Inside the lower edge of a crawler's thin-walled stainless box, 88.96 × 141.96 mm between the walls, this part gives the screws a hold and a foam gasket a flat face. The gasket is 2.8 mm wide and runs 3.9 mm inside the box's outer edge; the walls are 1.52 mm thick. From the box's middle (x across, y along), four M3 screws come from below at (±37.5, ±30) and two 3 mm pins at (±37.5, 10). A circuit board of 64 × 48 mm and the cameras go in through the middle. On the end walls, square camera nuts 4.76 mm thick have their lower sides 3.0 mm above the box's edge and must not turn when a bezel is screwed into them. The cable may pull the box along y with 150 N, 13 mm above the edge. Yearly need: 150.

Thin walls can take neither threads nor a gasket, so a frame is welded in flush with their edges. It is cut by laser from 3 mm plate of 304, like the walls, with 0.15 mm of play all round.

Welding warps it, so it is faced, drilled and tapped afterwards. That leaves 2.9 mm of thickness. The camera nuts then stand 0.1 mm above it, and a nut that starts to turn catches on it at once. The M3 threads get nearly six turns.

The opening is 68 × 132 mm, enough for the board and the cameras. This leaves bars 10.3 mm wide along the sides, where the screws and pins sit, and 4.8 mm at the ends. The end bars still cover the gasket, with 0.8 mm to spare outside and 1.2 mm inside, and reach just past the camera nuts.

The part in FreeCAD (millimetres):

```python
"""Flange frame."""

import FreeCAD as App
import Part
from FreeCAD import Vector

BOX_W = 92
BOX_L = 145
FIXING_X = 37.5
BOX_SCREWS = [(x, y) for x in (-FIXING_X, FIXING_X) for y in (-30, 30)]  # from below
BOX_PINS = [(x, 10) for x in (-FIXING_X, FIXING_X)]  # place the box, one way round only
PIN_HOLE = 3.1
WALL = 1.52
HOOD_W = BOX_W - 2 * WALL
FRAME_T, FRAME_PLAY = 2.9, 0.15  # faced after welding, flush with the walls' edges
FRAME_W, FRAME_L = HOOD_W - 2 * FRAME_PLAY, BOX_L - 2 * WALL - 2 * FRAME_PLAY
OPENING_W, OPENING_L, OPENING_R = 68, 132, 3

frame = Part.makeBox(FRAME_W, FRAME_L, FRAME_T, Vector(-FRAME_W / 2, -FRAME_L / 2, 0))

opening = Part.makeBox(OPENING_W, OPENING_L, FRAME_T + 2, Vector(-OPENING_W / 2, -OPENING_L / 2, -1))
corners = [e for e in opening.Edges if abs(e.BoundBox.ZLength - (FRAME_T + 2)) < 0.01]
opening = opening.makeFillet(OPENING_R, corners)

holes = [Part.makeCylinder(1.5, FRAME_T + 2, Vector(x, y, -1)) for x, y in BOX_SCREWS]  # M3
holes += [Part.makeCylinder(PIN_HOLE / 2, FRAME_T + 2, Vector(x, y, -1)) for x, y in BOX_PINS]

frame = frame.cut([opening] + holes)

result = frame
Part.show(result)
```
